A robot's wrist joint needs a body for its drive. Heights run along the joint's axis from the output seam; angles start at the port.
- Gear unit Ø70, seated at 29.5; twelve M3 on Ø64, from 0°.
- Seal carrier's step Ø53.6, to 31.5.
- Stator Ø50, 36.5 to 50.5; windings reach 4 mm further.
- Bearing 26 × 5 at 54.5, with a 1 mm spring washer behind.
- Rubber seam ring, seat Ø73, 5 to 7.
- Side port, centre 52.5, face 47.2 out: pilot Ø71 × 2.5; ten M3 on Ø62 in 30° steps, with the places nearest the cap and nearest the seam free; the latter takes a Ø3 dowel.
- Brake pin Ø5, 28.5 out at 120°; spring floor 42.6.
- Plate at 70.5: three M3 on Ø60 at 60°, 180°, 300°.
- Cap's rim Ø76, sloping 20° through 80, highest at the port.
- Leads pass from port to cap; the motor's own pass to the cap at 240°, 30 out.
- Neck screw M2.5 × 4, 4.4 behind the port's face, on the cap's side.
- 30 Nm when the brake slips, motor heat, IP54.
- 10,000 yearly.

Two crossing axes, posts and a wire passage would mean long milling from solid. At 10,000 a year the piece is die-cast in A380, which also leads the motor's heat outward.

Three cores form the inside: one from the output, one from the cap and one from the port, each with draft. Machined faces get 0.5 mm of stock.

Gear seat, carrier step, stator bore and bearing seat shrink in that order from the output end. One chucking can therefore bore them all, and they run true to each other.

A 3 mm wall stands between motor and brake and carries the rear bearing. The outer shell is about 2.3 mm at the rim and thickens toward the gear. Ribs and bosses run back from the port's screws, and its neck flares into the barrel to spread the load. A wire window stays open on the cap's side. There is also a small tapped flat on top of the neck, for the M2.5 screw. Its hole goes through the 2.7 mm wall into the port's pocket, so the screw must be fitted, with thread locker, to keep IP54.

The part in CadQuery (millimetres):

```python
"""Small housing."""

import math
import cadquery as cq

PITCH = 0.5  # of all the screws, M3
LEAD_IN = 0.5
STOCK = 0.5  # on the machined faces of die castings
DRAFT = 1
SLOPE = math.tan(math.radians(DRAFT))
SEAM_ANGLES = [side * a for side in (1, -1) for a in range(30, 180, 30)]
DOWEL_D = 3
DOWEL_DEPTH = 3.5
RING_WALL = 1.5
SHIM_T = 1
LINING_T = 0.5
STAR_T = 1.5
BEARING_WAVE = 1
PIN_D = 5
PIN_LENGTH = 16
PIN_HEAD = 2.2
PIN_GAP = 0.7
SPRING_FITTED = 5
CARRIER_RIM = 1.8
CARRIER_T = 2
REAR_WALL = 3  # between motor and brake
POST_D = 6.5
POST_THREAD = 6
RIM_SLANT = 20
NECK_SCREW, NECK_SCREW_IN, NECK_SPOT_D, NECK_SPOT = 2.5, 4.4, 5, 0.3  # the screw on the neck of each wrist

# The seam
r, band, seat = 38, 7, 2
pilot_r, pilot, seam_rim = 35.5, 2.5, 1.2
circle, screw, shank = 31, 3, 9.5
port_r = r - 0.5
seat_r = r - RING_WALL
thread = round(shank - pilot - seam_rim + 2.5 * PITCH, 1)

# The joint. Its axis is z, from the output seam toward the cap; its port looks along x.
centre, reach, rim, shell, wall = 52.5, 47.2, 27.5, 2.2, 3
blend, window = (4, 8), 19
post_circle, posts = 30, (60, 180, 300)
pad, gear_r, gear_length, brim, race_w = 6, 35, 23.5, 2.4, 14.1
gear_circle, gear_screw = 32, 25
gear_angles = range(0, 360, 30)
stator_r, stack, winding, stator_rim = 25, 14, 4, 1.6
bearing_r, bearing_w, rear_bearing = 13, 5, 54.5
clip = 1
pin_circle, pin_angle, lead_angle = 28.5, 120, 240

nose = band - seat
shoulder = pad + gear_length
gear_thread = gear_screw - brim - race_w + 2.5 * PITCH
stack_top = shoulder + 3 + winding + stack
wall_low = stack_top + winding + 1.5
wall_top = wall_low + REAR_WALL
boss_low = max(rear_bearing - 1, stack_top)  # the rear bearing's boss keeps clear of the bar that bores the stator's seat
lip_low = rear_bearing + bearing_w + BEARING_WAVE
star = lip_low + 3.5 + clip + SHIM_T + LINING_T
pin_foot = star - PIN_GAP - PIN_HEAD - PIN_LENGTH
pin_boss = round(pin_foot + PIN_LENGTH - 1.3, 1)
plate = star + STAR_T + 2.5


def polar(radius, angle):
    return radius * math.cos(math.radians(angle)), radius * math.sin(math.radians(angle))


def turned(points):
    """The closed outline through points (radius, z), revolved about z."""
    return cq.Workplane("XZ").polyline(points).close().revolve(360, (0, 0, 0), (0, 1, 0))


def barrel(radius, low, high):
    """A cylinder about z with its seam away from the port."""
    body = turned([(0, low), (radius, low), (radius, high), (0, high)])
    return body.rotate((0, 0, 0), (0, 0, 1), 180)


def level(height):
    return cq.Plane((0, 0, height), (1, 0, 0), (0, 0, 1))


def port_plane(x):
    return cq.Plane((x, 0, centre), (0, 0, 1), (1, 0, 0))


def drilled(thread):
    """Depth of the core hole under a blind thread."""
    return thread + 2 * PITCH


def tapped_holes(plane, points, thread):
    """The room of blind threads that go down from a plane, with their core holes."""
    core, deep = (screw - PITCH) / 2, drilled(thread)
    hole = turned([(0, 0), (screw / 2, 0), (screw / 2, -thread), (core, -thread), (core, -deep), (0, -deep - 0.36 * core)]).val()
    return cq.Workplane(plane).pushPoints(points).eachpoint(lambda loc: hole.moved(loc), True)


def spokes(plane, inner, outer, width, angles, amount, taper):
    """Round-ended bars on a plane, each from one radius to another, drawn out with a taper."""
    end = width - 2 * abs(amount) * math.tan(math.radians(taper))
    bars = cq.Workplane(plane)
    for angle in angles:
        middle = [polar((inner + outer) / 2, angle)]
        bar = (
            cq.Workplane(plane)
            .pushPoints(middle)
            .slot2D(outer - inner + width, width, angle)
            .workplane(offset=amount)
            .pushPoints(middle)
            .slot2D(outer - inner + end, end, angle)
            .loft()
        )
        bars.add(bar)
    return bars


def port_neck(reach):
    """The port's neck: round at its face, it flares into the barrel, most at the flanks and least under the cap."""
    crotch, flank = blend
    count, lines = 48, []
    for k in range(count):
        up, across = polar(1, 360 * k / count)
        flare = 0.6 + crotch * (1 - up) / 2 + flank * across**2
        turn = math.degrees(math.asin(port_r * across / r))
        crease = cq.Vector(*polar(r, turn), centre + port_r * up)
        root = cq.Vector(*polar(r - 0.25, turn + math.degrees(flare * across / r)), crease.z + flare * up)
        poles = [crease + cq.Vector((reach - crease.x) * share, 0, 0) for share in (1, 0.55, 0.22, 0)] + [root]
        line = []
        for t in range(9):
            weights = [math.comb(4, i) * (t / 8) ** i * (1 - t / 8) ** (4 - i) for i in range(5)]
            line.append(sum((p * w for p, w in zip(poles, weights)), cq.Vector()))
        line.append(cq.Vector(-r / 2, 0.6 * root.y, root.z))
        lines.append(line)
    *hoops, end = [
        cq.Wire.assembleEdges([cq.Edge.makeSpline(list(points), periodic=True, parameters=list(range(count + 1)))])
        for points in zip(*lines)
    ]
    lofts = [cq.Solid.makeLoft(hoops), cq.Solid.makeLoft([hoops[-1], end], True)]
    # the sides have a seam and two rims, the ends only one edge
    sides = [face for loft in lofts for face in loft.Faces() if len(face.Edges()) > 1]
    ends = [cq.Face.makeFromWires(hoops[0], []), cq.Face.makeFromWires(end, [])]
    return cq.Solid.makeSolid(cq.Shell.makeShell(sides + ends))


def housing_skin():
    tilt = math.tan(math.radians(RIM_SLANT))
    above_rim = cq.Workplane(cq.Plane((0, 0, centre + rim), (1, 0, tilt), (-tilt, 0, 1))).rect(200, 200).extrude(100)
    return (
        barrel(r, nose - STOCK, centre + 1.5 * r)
        .union(port_neck(reach + STOCK))
        .cut(above_rim)
        .union(turned([(0, wall_low), (r - shell - 1.5, wall_low), (r - shell - 1.5, plate + 2 * STOCK), (0, plate + 2 * STOCK)]))  # a post may stand above the rim
    )


def gear_room():
    """The cored room for gear, motor and rear bearing, drawn out at the output end."""
    steps = [
        (gear_r - STOCK, nose - STOCK, shoulder - STOCK),
        (stator_r - STOCK, shoulder - STOCK, stack_top - STOCK),
        (stator_r - stator_rim + 0.6, stack_top - STOCK, wall_low),
        (bearing_r + 3.2, wall_low, boss_low),
        (bearing_r - STOCK, boss_low, lip_low - STOCK),
        (bearing_r - 2.2, lip_low - STOCK, lip_low + 2),
    ]
    outline = [p for radius, a, b in steps for p in ((radius, a), (radius - 0.7 * SLOPE * abs(b - a), b))]
    return turned([(0, outline[0][1]), *outline, (0, outline[-1][1])])


def cap_room():
    """The cored room round the motor's sleeve, drawn out at the cap end."""
    floor, top, sleeve, boss = shoulder + wall, centre + 1.5 * r, stator_r + 2.6, bearing_r + 3

    def wall_at(z):
        return r - shell - 0.7 * SLOPE * (centre + r - z)

    room = turned([
        (0, lip_low + 2), (boss, lip_low + 2), (boss + 0.5, wall_top), (sleeve - 1, wall_top), (sleeve, wall_top - 1),
        (sleeve + SLOPE * (wall_top - floor), floor), (wall_at(floor), floor), (wall_at(top), top), (0, top),
    ])
    room = room.edges("<Z").fillet(1)
    room = room.cut(spokes(level(shoulder + drilled(gear_thread) + 2), stator_r, r, screw + 2.6, gear_angles, -20, -DRAFT))
    for width, height, angles in ((POST_D + 0.8, wall_top, posts), (PIN_D + 4, pin_boss, [pin_angle])):
        room = room.cut(spokes(level(height), stator_r, r, width, angles, floor - height - 1, -0.7 * DRAFT))
    deep = plate + 1 - wall_top
    for a in posts:
        foot = cq.Vector(*polar(post_circle, a), plate + STOCK)
        room = room.cut(cq.Solid.makeCone(POST_D / 2, POST_D / 2 + SLOPE * deep, deep, foot, cq.Vector(0, 0, -1)))
    room = room.cut(spokes(level(plate - 1), post_circle + 1, r, POST_D - 0.5, posts, wall_top - plate, -DRAFT))
    lead_way = spokes(level(stack_top), stator_r - 1, stator_r + 3, 11, [lead_angle], wall_top - stack_top + 1, -2 * DRAFT)
    return room.union(lead_way)


def port_room():
    """The ribbed pocket behind a port and its wire window, drawn out along the port."""
    seat_x = reach - pilot + STOCK
    deep = reach - pilot - 0.5 * r
    window_end = circle - window / 2 - 3
    inward = cq.Vector(-1, 0, 0)
    pocket = cq.Solid.makeCone(
        pilot_r - 1, pilot_r - 1 - deep * math.tan(math.radians(0.7 * DRAFT)), deep, cq.Vector(seat_x, 0, centre), inward
    )
    recess = cq.Solid.makeCone(
        pilot_r - STOCK, pilot_r - STOCK - pilot * math.tan(math.radians(2 * DRAFT)), pilot, cq.Vector(reach + STOCK, 0, centre), inward
    )
    return (
        cq.Workplane(obj=pocket)
        .cut(spokes(port_plane(seat_x), circle, r, screw + 2.6, [*SEAM_ANGLES, 180], -deep - 1, -0.7 * DRAFT))
        .cut(spokes(port_plane(seat_x - 1.5), window / 2, circle, 1.6, range(60, 301, 30), -deep, -0.7 * DRAFT))
        .cut(spokes(port_plane(seat_x - 1.5), 0, window_end, window + 3.2, [0], -deep, -0.7 * DRAFT))
        .cut(barrel(r, 0, 2 * centre))
        .union(spokes(port_plane(seat_x), 0, window_end, window, [0], r - 7.5 - seat_x, DRAFT))
        .union(recess)
    )


piece = housing_skin().cut(gear_room()).cut(cap_room()).cut(port_room())

# Gear pilot, seal carrier's step, stator bore and bearing seat, as the lathe leaves them
step_r, step = stator_r + CARRIER_RIM, shoulder + CARRIER_T
piece = piece.cut(turned([
    (0, nose), (gear_r + 0.4, nose), (gear_r, nose + 0.4), (gear_r, shoulder), (step_r + 0.3, shoulder), (step_r, shoulder + 0.3),
    (step_r, step), (stator_r + LEAD_IN, step), (stator_r, step + LEAD_IN), (stator_r, stack_top), (0, stack_top),
]))
piece = piece.cut(turned([
    (0, boss_low), (bearing_r + LEAD_IN, boss_low), (bearing_r, boss_low + LEAD_IN), (bearing_r, lip_low), (0, lip_low),
]))
piece = piece.cut(turned([(0, 0), (r + 1, 0), (r + 1, band), (seat_r, band), (seat_r, nose), (0, nose)]))

# What is machined out of the port: face, pilot recess, ten threads and the dowel's hole
port_face = turned([
    (0, -pilot), (pilot_r, -pilot), (pilot_r, -LEAD_IN), (pilot_r + LEAD_IN, 0), (r + 1, 0), (r + 1, 2), (0, 2),
])
port_seat = port_plane(reach - pilot)
piece = (
    piece.cut(port_face.val().moved(cq.Location(port_plane(reach))))
    .cut(tapped_holes(port_seat, [polar(circle, a) for a in SEAM_ANGLES], thread))
    .cut(cq.Workplane(port_seat).pushPoints([(-circle, 0)]).circle(DOWEL_D / 2).extrude(-DOWEL_DEPTH))
)

# Threads for the gear, which go up from the shoulder
gear_seat = cq.Plane((0, 0, shoulder), (1, 0, 0), (0, 0, -1))
piece = piece.cut(tapped_holes(gear_seat, [polar(gear_circle, a) for a in gear_angles], gear_thread))

# Posts and the brake pin's hole
post_points = [polar(post_circle, a) for a in posts]
piece = (
    piece.cut(cq.Workplane(level(plate)).pushPoints(post_points).circle(POST_D / 2 + 0.5).extrude(1))
    .cut(tapped_holes(level(plate), post_points, POST_THREAD))
    .cut(
        cq.Workplane(level(pin_foot - SPRING_FITTED))
        .pushPoints([polar(pin_circle, pin_angle)])
        .circle(PIN_D / 2)
        .extrude(pin_boss + 1 - pin_foot + SPRING_FITTED)
    )
)

neck_screw_at = (reach - NECK_SCREW_IN, 0, centre + port_r - NECK_SPOT)
piece = (
    piece.cut(cq.Workplane("XY", origin=neck_screw_at).circle(NECK_SPOT_D / 2).extrude(2))
    .cut(cq.Workplane("XY", origin=neck_screw_at).circle(NECK_SCREW / 2).extrude(-5))
)

result = piece
```
